- Needed: a splash guard across the front of a scrubbing deck, to keep thrown water from running ahead under the machine.
- Heights are from the floor with the deck down; widths from the machine's centreline.
- The deck's flat front plate ends 38 above the floor and has M4 threads at height 52, at 0, ±110 and ±220.
- A clamping strip 17 high lies over those threads.
- The deck's outer faces are at 254 on the right and at 259 on the left, where a removable brush plate lies over the end plate. Both ends are flush with the front plate and reach down to 18 above the floor. The tyres' inner faces are at ±270, just ahead.
- The machine crosses 10 mm sills with the deck down and runs over grit.
- Water with alkaline detergent and traces of oil.
- 200 a year, and spares.

A guard that meets sills every night has to bend and come back, so it is rubber. NBR stands the oil and detergent. It is cut flat from 3 mm sheet, a shape that costs little as a spare.

The strip is 60 high, from 2 to 62 above the floor. The 2 mm gap keeps it from dragging on a level floor. Below the steel front some 36 mm hangs free, enough to fold over a 10 mm sill. At the deck's ends only 16 mm hangs free, but the sill leaves 8 mm under the steel there, room for 3 mm rubber to fold back.

At 536 wide it reaches ±268. That covers the deck's ends by 14 mm on the right and 9 mm on the left, and stops 2 mm short of the tyres' inner faces. Five 4.5 mm holes match the threads. They lie 10 mm below the top edge, so the clamping strip grips rubber over its whole height.

CAD program (CadQuery, mm):

```python
"""Deck apron."""

import cadquery as cq

SHROUD_Y = 249
APRON_SCREWS_Y, APRON_SCREW_Z = (-220, -110, 0, 110, 220), 52
BLADE_T = 3

bottom, top = 2, APRON_SCREW_Z + 10
half = SHROUD_Y + 19
screws_y = APRON_SCREWS_Y
screw_z = APRON_SCREW_Z

rubber = cq.Workplane("XY", origin=(-BLADE_T, 0, bottom)).box(
    BLADE_T, 2 * half, top - bottom, centered=(False, True, False)
)
screw_holes = (
    cq.Workplane("YZ")
    .pushPoints([(y, screw_z) for y in screws_y])
    .circle(4.5 / 2)
    .extrude(-BLADE_T)
)

result = rubber.cut(screw_holes)
```
